- The hollow input shaft of a strain wave reducer. Positions are from its driven end; the far end is flush with the unit at 65.1 mm.
- Cables need at least 32 mm clear through it.
- The host's drive fits a 45 h7 end with six M3 threads on a 40.5 mm circle.
- Ball bearings of 45 mm bore sit at 16 to 28 mm and 52.2 to 59.2 mm.
- Between them, at 38.6 to 50.6 mm, a thin bearing of 60 mm bore must be held oval, 0.4 mm out and in on the radius, with no play to the shaft's axis. A 1.6 mm collar follows it.
- Seal lips run on 45 mm at 7.2 to 14.2 mm and 60.9 to 64.9 mm.
- Speed is 4,800 rpm, torque a few newton metres, thrust 209 N either way.
- Our grinders do only rounds and flats. 3,000 a year.

Play between cam and shaft would go straight into the gear mesh, so the oval is part of the shaft. It measures 60.81 by 59.21 mm, a light press in the thin bearing, with a 0.6 mm chamfer to lead the round bearing on.

Tube of 42CrMo4 saves boring out the 36 mm hole. The shaft is turned, the cam milled with stock, and seal tracks, journals and cam are hardened. The cam is then ground as 240 flats, each within 0.003 mm of the curve. Undercuts beside the shoulders clear the wheel.

Journals are 45.012 mm and grip their bearings. Seal tracks are 44.98 mm, within h7, so the bearings pass over them without scratching. A 49 mm shoulder stops the first bearing. One of 63 mm, 4 mm wide, backs the thin bearing and stiffens the hollow cam.

The M3 threads leave only about 0.75 mm of wall on each side: the price of the wide bore.

The model, in FreeCAD:

```python
"""Shaft."""

from math import cos, radians, sin, tan

import FreeCAD as App
import Part
from FreeCAD import Vector

LENGTH = 65.1
SHAFT_D = 45
BORE_D = 36
TRACK_D = SHAFT_D - 0.02
EDGE = 0.3
LEAD = 0.5
PITCH = {3: 0.5, 4: 0.7, 5: 0.8}
MOUTH = 0.2  # chamfer at the mouths of holes
SHAFT_HOLES = (40.5, 6, 0)
SHAFT_THREAD_DEPTH = 6
RUN_OUT = 3  # pitches drilled beyond each thread
MODULE = 0.4
WAVE = MODULE  # the cam lifts the flexspline so far on its long axis, and drops it as far on the short one
FLEX_BORE = 80
LARGE_BEARING = (SHAFT_D, 68, 12, 6.35, 16)  # 6909
SMALL_BEARING = (SHAFT_D, 58, 7, 3.5, 24)  # 6809
FLEX_BEARING = (60, FLEX_BORE, 12, 7, 23)
CAM_D, WAVE_LEAD = FLEX_BEARING[0], WAVE + 0.2  # the cam's nose and the flexible bearing's corners lead in by more than the wave
LARGE_BEARING_Z, CAM_Z = 16, 38.6
LARGE_BEARING_TOP = LARGE_BEARING_Z + LARGE_BEARING[2]
CAM_TOP = CAM_Z + FLEX_BEARING[2]
COLLAR_H = 1.6
ABUTMENT_D = 49
SMALL_BEARING_Z = CAM_TOP + COLLAR_H
SMALL_BEARING_TOP = SMALL_BEARING_Z + SMALL_BEARING[2]
STIFFENER_D, STIFFENER_W = 63, 4  # shoulder that keeps the hollow cam from flexing
UNDERCUT_W, UNDERCUT = 1, 0.25
PRESS = 0.012  # k5 journals and cam, over the bearings' bores
NECK_D, JOURNAL_D, CAM_CORE_D = SHAFT_D - 2 * UNDERCUT, SHAFT_D + PRESS, CAM_D - 3
SHAFT = [
    (BORE_D, 0, EDGE), (TRACK_D, 0, EDGE), (TRACK_D, LARGE_BEARING_Z - 1, 0), (JOURNAL_D, LARGE_BEARING_Z, 0),
    (JOURNAL_D, LARGE_BEARING_TOP - UNDERCUT_W, 0), (NECK_D, LARGE_BEARING_TOP - UNDERCUT_W, 0), (NECK_D, LARGE_BEARING_TOP, 0),
    (ABUTMENT_D, LARGE_BEARING_TOP, EDGE), (ABUTMENT_D, CAM_Z - STIFFENER_W, -2), (STIFFENER_D, CAM_Z - STIFFENER_W, LEAD),
    (STIFFENER_D, CAM_Z, 0), (CAM_CORE_D, CAM_Z, 0), (CAM_CORE_D, CAM_TOP, 0), (NECK_D, CAM_TOP, 0), (NECK_D, CAM_TOP + UNDERCUT_W, 0),
    (JOURNAL_D, CAM_TOP + UNDERCUT_W, 0), (JOURNAL_D, SMALL_BEARING_TOP, 0), (TRACK_D, SMALL_BEARING_TOP + 1, 0),
    (TRACK_D, LENGTH, EDGE), (BORE_D, LENGTH, EDGE)]


def half_section(corners):
    """The face of a turned piece, with its chamfers and radii (at square corners)."""
    points = [Vector(d / 2, 0, z) for d, z, _ in corners]
    ends = []
    for i, (_, _, edge) in enumerate(corners):
        corner = points[i]
        back = (points[i - 1] - corner).normalize()
        ahead = (points[(i + 1) % len(points)] - corner).normalize()
        ends.append((corner + back * abs(edge), corner + ahead * abs(edge)))
    edges = []
    for i, (_, _, edge) in enumerate(corners):
        start, end = ends[i]
        edges.append(Part.LineSegment(ends[i - 1][1], start).toShape())
        if edge > 0:
            edges.append(Part.LineSegment(start, end).toShape())
        elif edge < 0:
            center = start + end - points[i]
            middle = center + (points[i] - center).normalize() * -edge
            edges.append(Part.Arc(start, middle, end).toShape())
    return Part.Face(Part.Wire(edges))


def on_circle(pattern):
    circle, count, first = pattern
    angles = [radians(first + i * 360 / count) for i in range(count)]
    return [Vector(circle / 2 * cos(a), circle / 2 * sin(a), 0) for a in angles]


def from_below(point):
    return App.Placement(point, App.Rotation(Vector(1, 0, 0), 180))


def tapped(size, depth):
    """A blind tapped hole that goes down from z = 0."""
    core, drilled = size - PITCH[size], depth + RUN_OUT * PITCH[size]
    corners = [(0, 0), (size + 2 * MOUTH, 0), (size, -MOUTH), (size, -depth), (core, -depth), (core, -drilled), (0, -drilled - core / 2 * tan(radians(20)))]
    return half_section([(d, z, 0) for d, z in corners]).revolve(Vector(0, 0, 0), Vector(0, 0, 1), 360)


def oval(mean_d, z=0):
    """The plan of the cam."""
    ellipse = Part.Ellipse(Vector(0, 0, z), mean_d / 2 + WAVE, mean_d / 2 - WAVE)
    return Part.Face(Part.Wire([ellipse.toShape()]))


screw_hole = tapped(3, SHAFT_THREAD_DEPTH)

cam = oval(CAM_D + PRESS, CAM_Z + UNDERCUT_W).extrude(Vector(0, 0, CAM_TOP - CAM_Z - UNDERCUT_W))
cam = cam.makeChamfer(WAVE_LEAD, [e for e in cam.Edges if abs(e.BoundBox.ZMin - CAM_TOP) < 0.01])
cam = cam.cut(Part.makeCylinder(ABUTMENT_D / 2, LENGTH))

shaft = half_section(SHAFT).revolve(Vector(0, 0, 0), Vector(0, 0, 1), 360)
shaft = shaft.fuse(cam).removeSplitter()
shaft = shaft.cut([screw_hole.transformed(from_below(p).toMatrix()) for p in on_circle(SHAFT_HOLES)])

result = shaft
Part.show(result)
```
